- Tube between the elbow and the wrist of a 180 kg robot. Datum: the elbow's front face, on the roll axis.
- Elbow: spigot 136 x 5 mm, twelve M10 on a 200 mm circle, one 10 mm locating pin on the same circle. A bearing retainer, 118 mm across, stands 19 mm into the tube with its screw heads.
- Roll reducer: seat at 708 mm, spigot 160 x 57 mm, twelve M8 on a 178 mm circle. Its input reaches 77 mm behind the seat. It is greased, and the grease must stay there.
- A spinning shaft, 55 mm at most, runs through the middle. A 55 x 72 x 8 seal belongs at 609 to 617 mm.
- A hose clip with one M6 screw sits at 626 mm, 106 mm above the axis and 26 mm to its right, seen toward the wrist.
- A gauge bridge masters the roll axis: one of its 6 mm pins enters the top of the tube at 694 mm, 98 mm above the axis.
- Worst load: 6.2 kN across the arm, 1,436 mm from the datum, and 2.4 kN m of twist.
- Every kilogram here loads the elbow and shoulder drives.
- Dust, oil mist; 1,200 a year.

Weight matters most, so the forearm is a hollow aluminium casting, poured round one long core and turned at both ends. A356-T6 is strong enough: 126 mm from the elbow the tube is 146 mm outside and 128 mm inside, and 6.2 kN x 1.31 m bends it with 65 MPa.

The tube tapers from 160 mm at the elbow to about 132 mm, following the falling moment, and its wall thins from 16 mm at the flange to about 9 mm. The 128 mm bore clears the bearing retainer. At the wrist it opens into a 196 mm bell that seats the reducer.

A cast bulkhead behind the reducer holds the shaft seal and closes the grease room, and two ports in the bell fill and empty it. The elbow flange is 19 mm thick, with a turned ring for the washers, since screw heads would sink into bare aluminium. A boss carries the hose clip, and three small pads take a user's own fittings.

The model, in build123d:

```python
"""Forearm.

The origin lies on the roll axis, 314 mm behind the elbow's front face; Z runs toward the wrist, and Y up.
"""

import math
from collections import namedtuple
from functools import cache
from build123d import *

FORE_L = 1225
ZERO_PIN = 8
SMALL_ZERO_PIN = 6
STOCK = 4  # machining stock on large castings
LEAD = 0.5  # lead-in chamfer
PITCH = {3: 0.5, 4: 0.7, 5: 0.8, 6: 1, 8: 1.25, 10: 1.5, 12: 1.75, 16: 2}
CLEARANCE = {3: 3.4, 4: 4.5, 5: 5.5, 6: 6.6, 8: 9, 10: 11, 12: 13.5, 16: 17.5}
DRILL_POINT = 140
DOWEL_D, DOWEL_L = 10, 20
CENTRE = ((0, 0),)


def along_x(y=0, z=0):
    """Axis along X; a sketch on it has the coordinates (y, z)."""
    return Plane((0, y, z), (0, 1, 0), (1, 0, 0))


def along_y(x=0, z=0):
    """Axis along Y; a sketch on it has the coordinates (z, x)."""
    return Plane((x, 0, z), (0, 0, 1), (0, 1, 0))


def along_z(x=0, y=0):
    return Plane((x, y, 0), (1, 0, 0), (0, 0, 1))


X, Y, Z = along_x(), along_y(), along_z()


def polar(radius, angles):
    return [(radius * math.cos(math.radians(a)), radius * math.sin(math.radians(a))) for a in angles]


def ring(radius, count):
    """A bolt circle that leaves the first axis free for a dowel."""
    return polar(radius, [(k + 0.5) * 360 / count for k in range(count)])


def corners(u, v, *radius, about=(0, 0)):
    return [(about[0] + a * u, about[1] + b * v, *radius) for a, b in ((1, 1), (-1, 1), (-1, -1), (1, -1))]


def mirrored(half):
    return half + [(-p[0], *p[1:]) for p in reversed(half)]


def at(axis, height=0, points=CENTRE, way=1, spin=0):
    """Places on a face across an axis; their z points out of the face, with the axis (way 1) or against it."""
    return [axis.location * Pos(u, v, height) * Rot(0, 0, spin) * Rot(0 if way > 0 else 180, 0, 0) for u, v in points]


def outline(points, plane=Z):
    """A face through corners (u, v) or rounded corners (u, v, radius)."""
    spots, ends, edges = [Vector(p[0], p[1]) for p in points], [], []
    for k, corner in enumerate(spots):
        if len(points[k]) < 3:
            ends.append([corner])
            continue
        a, b = (spots[k - 1] - corner).normalized(), (spots[(k + 1) % len(spots)] - corner).normalized()
        half, radius = math.acos(a.dot(b)) / 2, points[k][2]
        crown = corner + (a + b).normalized() * (radius / math.sin(half) - radius)
        ends.append([corner + a * (radius / math.tan(half)), crown, corner + b * (radius / math.tan(half))])
    for k, end in enumerate(ends):
        if (ends[k - 1][-1] - end[0]).length > 1e-6:
            edges.append(Edge.make_line(ends[k - 1][-1], end[0]))
        if len(end) == 3:
            edges.append(Edge.make_three_point_arc(*end))
    return plane * Face(Wire(edges))


def turn(profile, axis=Z, mode=Mode.ADD):
    """Revolves a profile of (radius, height) about an axis."""
    sketch = outline(profile, Plane(axis.origin, axis.x_dir, -axis.y_dir))
    return revolve(sketch, Axis(axis.origin, axis.z_dir), mode=mode)


def disc(d, low, high, axis=Z, mode=Mode.ADD, bore=0):
    return turn([(bore / 2, low), (d / 2, low), (d / 2, high), (bore / 2, high)], axis, mode)


def boss(d, root, top, axis=Z, mode=Mode.ADD):
    """A cast boss of diameter d at its top, with 3 degrees of draft."""
    return turn([(0, root), (d / 2 + abs(top - root) * math.tan(math.radians(3)), root), (d / 2, top), (0, top)], axis, mode)


def slab(points, axis, start, end, edge=0, draft=0, both=False, mode=Mode.ADD):
    """Extrudes an outline from start to end, with draft, and rounds the far edge or both."""
    way = axis.z_dir * math.copysign(1, end - start)
    sketch = outline(points, axis.offset(start))
    sketch = sketch if sketch.normal_at().dot(way) > 0 else outline(points[::-1], axis.offset(start))
    solid = extrude(sketch, abs(end - start), taper=draft, mode=Mode.PRIVATE).solid()
    if edge:
        faces = solid.faces().sort_by(Axis((0, 0, 0), way))
        solid = solid.fillet(edge, [*faces[-1].edges(), *(faces[0].edges() if both else ())])
    return add(solid, mode=mode)


def blend(part, radius):
    """Fillets the crease that the last feature left."""
    fillet(part.edges(Select.NEW), radius)


Cut = namedtuple("Cut", "kind places d depth above inner pitch", defaults=(0, 0, 0, 0))


def face(places, d, cored=0, above=STOCK):
    return Cut("face", places, d, 0, above, cored)


def spigot(places, d, spigot_d, height):
    return Cut("spigot", places, d, 0, height, spigot_d)


def seat(places, d, depth, cored=0):
    """A fitting bore with a lead-in."""
    return Cut("seat", places, d, depth, 0, cored)


def spot(places, d, above):
    """A counterbore or spot face, down to the places."""
    return Cut("spot", places, d, 0, above)


def drill(places, d, depth, above=0):
    return Cut("drill", places, d, depth, above)


def ream(places, d=DOWEL_D, depth=DOWEL_L / 2 + 1):
    return Cut("ream", places, d, depth)


def tap(places, d, depth, pitch=0):
    return Cut("tap", places, d, depth, 0, 0, pitch or PITCH[d])


def zero_hole(places, depth, d=ZERO_PIN):
    return ream(places, d, depth)


def grease_port(places, wall):
    return [spot(places, 16, STOCK), tap(places, 10, 10, 1), drill(places, 6, wall)]


def core_hole(cut):
    """Diameter and depth of the drilled hole under a tap or reamer."""
    if cut.kind == "tap":
        return round((cut.d - cut.pitch) * 20) / 20, cut.depth + 3 * cut.pitch
    return (cut.d - 0.3, cut.depth + 1) if cut.kind == "ream" else (cut.d, cut.depth)


def point_length(d):
    return d / 2 / math.tan(math.radians(DRILL_POINT / 2))


def cutter(cut):
    """The room that a cut takes away."""
    top = cut.above + 0.5
    with BuildPart() as room:
        if cut.kind == "skim":
            slab(corners(cut.d[0] / 2, cut.d[1] / 2), Z, 0, top)
        elif cut.kind in ("face", "spot"):
            disc(cut.d, 0, top)
        elif cut.kind == "groove":
            disc(cut.d, -cut.depth, top, bore=cut.inner)
        elif cut.kind == "spigot":
            r = cut.inner / 2
            turn([(r, 0), (cut.d / 2, 0), (cut.d / 2, top), (r - LEAD - 0.5, top), (r, cut.above - LEAD)])
        elif cut.kind == "seat":
            r = cut.d / 2
            turn([(0, -cut.depth), (r, -cut.depth), (r, -LEAD), (r + LEAD + 0.2, 0.2), (0, 0.2)])
        else:
            d, depth = core_hole(cut)
            mouth = [] if cut.kind == "drill" else [(d / 2, -cut.depth), (cut.d / 2, -cut.depth)]
            turn([(0, -depth - point_length(d)), (d / 2, -depth), *mouth, (cut.d / 2, top), (0, top)])
    return room.part.solid()


def machine(cuts):
    if cuts:
        add([place * tool for cut, tool in zip(cuts, map(cutter, cuts)) for place in cut.places], mode=Mode.SUBTRACT)


Reducer = namedtuple("Reducer", "face_d body_d flange_d spigot_d gap flange seat spigot length pilot bore "
                                "out_bolts out_screw out_dowel case_bolts case_screw ratio")
NECK_BOLTS = polar(64, [way * a for way in (1, -1) for a in (11, 34, 60, 120, 169)])
R4 = Reducer(156, 161, 196, 160, 6, 14, 28, 85, 90, 100, 42, NECK_BOLTS, 10, [(0, 64)], ring(89, 12), 8, 86)
CASE_FRONT = 314
FORE_BOLTS, FORE_DOWEL, FORE_PILOT, FORE_FLANGE = ring(100, 12), [(100, 0)], 136, 19
SHAFT_SEAL = (55, 72, 8)
BULKHEAD = (918, 932)
NECK_BACK = -175
J4_FACE = FORE_L + NECK_BACK
J4_SEAT, FORE_CLIP, FORE_CLIP_UP = J4_FACE - R4.seat, (-26, 940), 106
FOREARM_ENDS = [face(at(Z, CASE_FRONT, way=-1), 236), seat(at(Z, CASE_FRONT, way=-1), FORE_PILOT, 7, 128),
                face(at(Z, J4_SEAT), 200), seat(at(Z, J4_SEAT), R4.spigot_d, R4.spigot - R4.seat + 1, 152)]
FOREARM_RIMS = (116, 98)  # radii at the elbow and at the wrist
WASHER_FACE = spigot(at(Z, CASE_FRONT + FORE_FLANGE), 236, 176, STOCK - 1)
BULKHEAD_SEAT = seat(at(Z, BULKHEAD[1]), SHAFT_SEAL[1], SHAFT_SEAL[2] + 1, 64)  # its seal closes the grease room of the roll reducer
SIDE_PAD, TOP_PAD = (73, 800), (80, 440)  # for a user's fittings: from the axis, and along it
FOREARM_PLUGS = [place for way in (1, -1) for place in at(X, way * 99, [(0, 947)], way)]
FOREARM_HOLES = [drill(at(Z, CASE_FRONT, FORE_BOLTS, -1), CLEARANCE[10], FORE_FLANGE + 1), ream(at(Z, CASE_FRONT, FORE_DOWEL, -1)),
                 tap(at(Z, J4_SEAT, R4.case_bolts), 8, 19)]
FOREARM_CUTS = [face(at(along_y(*FORE_CLIP), FORE_CLIP_UP), 40), tap(at(along_y(*FORE_CLIP), FORE_CLIP_UP), 6, 14), *grease_port(FOREARM_PLUGS, 25),
                zero_hole(at(Y, 98, [(J4_SEAT - 14, 0)]), 8, SMALL_ZERO_PIN), tap(at(along_y(0, TOP_PAD[1]), TOP_PAD[0], mirrored([(22, 0)])), 6, 9),
                *(tap(at(X, way * SIDE_PAD[0], mirrored([(16, SIDE_PAD[1])]), way), 6, 9) for way in (1, -1))]


@cache
def forearm_skin():
    with BuildPart() as part:
        back, front, flange = CASE_FRONT - STOCK, J4_SEAT + STOCK, CASE_FRONT + FORE_FLANGE - 1
        wide, slim = FOREARM_RIMS
        turn([(0, back), (wide, back), (wide, flange + STOCK, 3), (91, flange + STOCK), (90, flange), (80, flange, 10), (73, 440, 400), (66, 815, 120),
              (94, 925, 60), (slim, 985, 100), (slim, front), (0, front)], Z.rotated((0, 0, -90)))
        boss(26, 82, FORE_CLIP_UP + STOCK, along_y(*FORE_CLIP))
        blend(part, 6)
        for way in (1, -1):
            slab(corners(26, 14, 6, about=(0, SIDE_PAD[1])), X, way * 60, way * SIDE_PAD[0], edge=2, draft=3)
            blend(part, 6)
        slab(corners(36, 14, 6, about=(TOP_PAD[1], 0)), Y, 66, TOP_PAD[0], edge=2, draft=3)
        blend(part, 3)
        for port in FOREARM_PLUGS:
            turn([(0, -12), (17, -12), (11, 1, 3), (0, 2)], Plane(port))
    return part.part


@cache
def forearm_cores():
    with BuildPart() as part:
        turn([(0, CASE_FRONT - 60), (64, CASE_FRONT - 58), (64, 440), (57, 817, 120), (76, 900, 40), (76, BULKHEAD[0], 6),
              *((BULKHEAD_SEAT.inner / 2, z) for z in BULKHEAD), (76, BULKHEAD[1], 6), (76, J4_SEAT + 58), (0, J4_SEAT + 60)])
    return part.part


skin = forearm_skin()
cores = forearm_cores()
cuts = [*FOREARM_ENDS, WASHER_FACE, BULKHEAD_SEAT, *FOREARM_HOLES, *FOREARM_CUTS]

with BuildPart() as part:
    add(skin)
    if cores:
        add(cores, mode=Mode.SUBTRACT, clean=False)
    machine(cuts)

result = part.part
```
